One end of a tilting table turns on this pin, which is fixed in an aluminium end block.

- Block: a reamed hole, 8.00 mm in diameter and 10 mm deep. The pin must stay in it for good.
- Bearing in the table: bore 8 mm, width 6 mm, inner ring 11.5 mm across its shoulder. Its near face stands 1 mm from the block, and only the inner ring may be touched.
- Load: 400 N across the pin at the bearing's middle. A screw at the table's other end also pushes the bearing lightly towards the block, to take out play.
- The table tilts about 3° either way, outdoors, in dew.
- The bearing must slide on by hand.

The shop needs 50 a year.

Two diameters and a collar on one axis make this a turned part. Stainless 303 cuts cleanly and stands up to dew.

The shank is 8.03 mm for the 8.00 mm hole, so 0.03 mm of interference holds it without a screw. It is 9.5 mm long, and its end stays clear of the hole's bottom. The journal is 7.99 mm, which lets the bearing slide on, and 6 mm long to match it.

Between them a collar 1 mm thick fills the space from block to bearing. It takes the push from the far end. At 11 mm diameter it stays on the 11.5 mm inner ring and can't rub the outer one.

The load acts 4 mm from the block: 400 × 4 = 1,600 N·mm over a section modulus of 51 mm³ is about 31 MPa, which is low for this steel.

The model, in build123d:

```python
"""Hinge pin. z = 0 is the shoulder at the bearing's inner ring."""

from build123d import *

FIT, PRESS = 0.02, 0.03  # the journal is half of FIT under the bearing's bore, and the shank is PRESS over its hole
LEAD_IN = 0.4
BLOCK_X = 56
HINGE_BEARING_W = 6
HINGE_SEAT = 6.5
PIN_D = 8
PIN_SHANK_L = 9.5
PIN_FLANGE_D = 11
CHEEK_INNER = 42
CHEEK_T = 13.5
CHEEK_OUTER = CHEEK_INNER + CHEEK_T
PIVOT_X = CHEEK_OUTER - HINGE_SEAT + HINGE_BEARING_W
PIN_FLANGE_T = BLOCK_X - PIVOT_X


def turned(profile):
    """A solid of revolution about z through (diameter, z) points."""
    with BuildPart() as part:
        with BuildSketch(Plane.XZ):
            Polygon(*[(d / 2, z) for d, z in profile], align=None)
        revolve(axis=Axis.Z)
    return part.part


c, d, shank, end = LEAD_IN, PIN_D - FIT / 2, PIN_D + PRESS, PIN_FLANGE_T + PIN_SHANK_L

result = turned([(0, -HINGE_BEARING_W), (d - 2 * c, -HINGE_BEARING_W), (d, c - HINGE_BEARING_W), (d, 0), (PIN_FLANGE_D, 0), (PIN_FLANGE_D, PIN_FLANGE_T),
               (shank, PIN_FLANGE_T), (shank, end - c), (shank - 2 * c, end), (0, end)])
```
